At the rear of a robot joint, a circuit board must stand over the brake. Its support also holds the angle sensors and a bearing, and takes the board's heat down to the housing.

Heights from the rear plate's seat, angles from x:
- Rear plate: Ø90 seat, 4.5 deep; M3 threads on an 82 mm circle at 33° and every 90°; a 3 mm dowel on that circle at 57°, 3 mm proud.
- Brake: Ø74, up to 23. Its release lever sticks out to radius 44 at −x, 10 wide, and must stay reachable.
- Bearing, 32 outside, 4 wide: from 38 to 42, on the axis. It carries the end of the cable tube, whose leads go on up through the middle of the board.
- Three read heads, 4 high, tops at 38: at x = ±20 and y = −29, each with two M2 screws 12 apart.
- Board: Ø92, over a 0.5 mm heat pad whose underside is at 43; M3 screws on 82 mm at 45° and every 90°.
- Motor and sensor leads come up at +y and −y, in board notches 26 wide that start 38 from the axis.

1,000 a year.

Bearing and sensors must be true to the motor's axis, and heat needs metal. Both point to one piece: a cup turned from 6061-T6 bar, with its foot and bearing seat on the same axis.

The foot is Ø89.96 in the Ø90 seat, and the dowel clocks it. The inside is Ø75, 0.5 mm clear of the brake all round. Two crossing 32 mm slots are then milled through the wall. They leave four legs, and open the sides for the release lever and the leads.

Each leg is up to 8.5 mm thick and about 270 mm² in section. For heat, 0.038 / (167 × 0.00108) gives about 0.2 K per watt through all four. Long M3 screws run down inside the legs, their heads sunk 4 mm so that the board lies flat.

The top is 5 mm thick. It takes the bearing in a Ø32.01 seat with a small lip above it, the read heads' M2 threads, and the same two notches as the board.

CAD program (CadQuery, mm):

```python
"""Large drive carrier. It holds the read heads and the end of the cable tube, and its four legs lead the drive's heat into the housing.

The rear plate's seat, where the legs stand, is at z = 9.5 (DECK), so each z here is 9.5 mm more than the height over that seat.
"""

import math
import cadquery as cq

LEAD = 0.5  # lead-in chamfer
EDGE = 0.3  # broken edge
SLIP = 0.04  # off a pilot's diameter
CLOSE = 0.01  # play on the diameter of the small seats that centre a wave generator, a bearing or a code ring
PITCH = 0.5  # M3
CLEAR = 3.4
COUNTERBORE = 6
DOWEL_OUT = 3
THIN_BEARING_W = 4  # 67 series
BEARING_D = 32  # outside of the cable tube's bearing, 6705
DECK = 9.5
READ_SCREWS = 12
CARRIER_T = 5
LEG_SCREW_AT, LEG_DOWEL_AT, LEG_SUNK = 33, 57, 4  # degrees, degrees, depth
NOTCH_R = 3

r, screw_r = 46, 41
foot_r, room_r, window = 45, 37.5, 32  # of the carrier
notch_w, notch_y = 26, 38
output_track, motor_track = 20, 29
plate_t = 14
leg = 38

ceiling = DECK + leg  # underside of the carrier's plate
top = ceiling + CARRIER_T

# A cup over the brake, with a pilot in the rear plate and a seat for the cable tube's bearing
foot = foot_r - SLIP / 2
seat, floor = (BEARING_D + CLOSE) / 2, ceiling + THIN_BEARING_W + 0.2
carrier = (
    cq.Workplane("XZ")
    .polyline([
        (room_r, DECK + EDGE), (room_r + EDGE, DECK),
        (foot - LEAD, DECK), (foot, DECK + LEAD),
        (foot, plate_t + 1), (r, plate_t + 1),
        (r, top - EDGE), (r - EDGE, top),
        (seat - 0.8, top), (seat - 0.8, floor), (seat, floor),
        (seat, ceiling + EDGE), (seat + EDGE, ceiling),
        (room_r, ceiling),
    ])
    .close()
    .revolve(360, (0, 0, 0), (0, 1, 0))
)

# Windows between the four legs
deck = cq.Workplane("XY", origin=(0, 0, DECK))
carrier = carrier.cut(deck.rect(3 * r, window).extrude(leg))
carrier = carrier.cut(deck.rect(window, 3 * r).extrude(leg))

# The ways down for the leads of motor, brake and encoders
notches = (
    cq.Workplane("XY")
    .pushPoints([(0, notch_y + r / 2), (0, -notch_y - r / 2)])
    .rect(notch_w, r)
    .extrude(top)
    .edges("|Z")
    .fillet(NOTCH_R)
)
carrier = carrier.cut(notches)

# Two heads face each other across the output's ring, so that its run-out cancels; the third reads the motor's ring.
head_screws = [(x, side * READ_SCREWS / 2) for x in (output_track, -output_track) for side in (1, -1)]
head_screws += [(side * READ_SCREWS / 2, -motor_track) for side in (1, -1)]

# Leg screws, board screws (M3, drilled three pitches deeper than the thread) and the read heads' M2 threads
face = cq.Workplane("XY", origin=(0, 0, top))
carrier = (
    carrier
    .copyWorkplane(face)
    .polarArray(screw_r, LEG_SCREW_AT, 360, 4)
    .cboreHole(CLEAR, COUNTERBORE, LEG_SUNK)
    .copyWorkplane(face)
    .polarArray(screw_r, 45, 360, 4)
    .cboreHole(3 - PITCH, 3, 7, depth=7 + 3 * PITCH)
    .copyWorkplane(face)
    .pushPoints(head_screws)
    .hole(2)
)

# Dowel
angle = math.radians(LEG_DOWEL_AT)
dowel = (
    deck
    .center(screw_r * math.cos(angle), screw_r * math.sin(angle))
    .circle((3 + SLIP / 2) / 2)
    .extrude(DOWEL_OUT + 1)
)
result = carrier.cut(dowel)
```
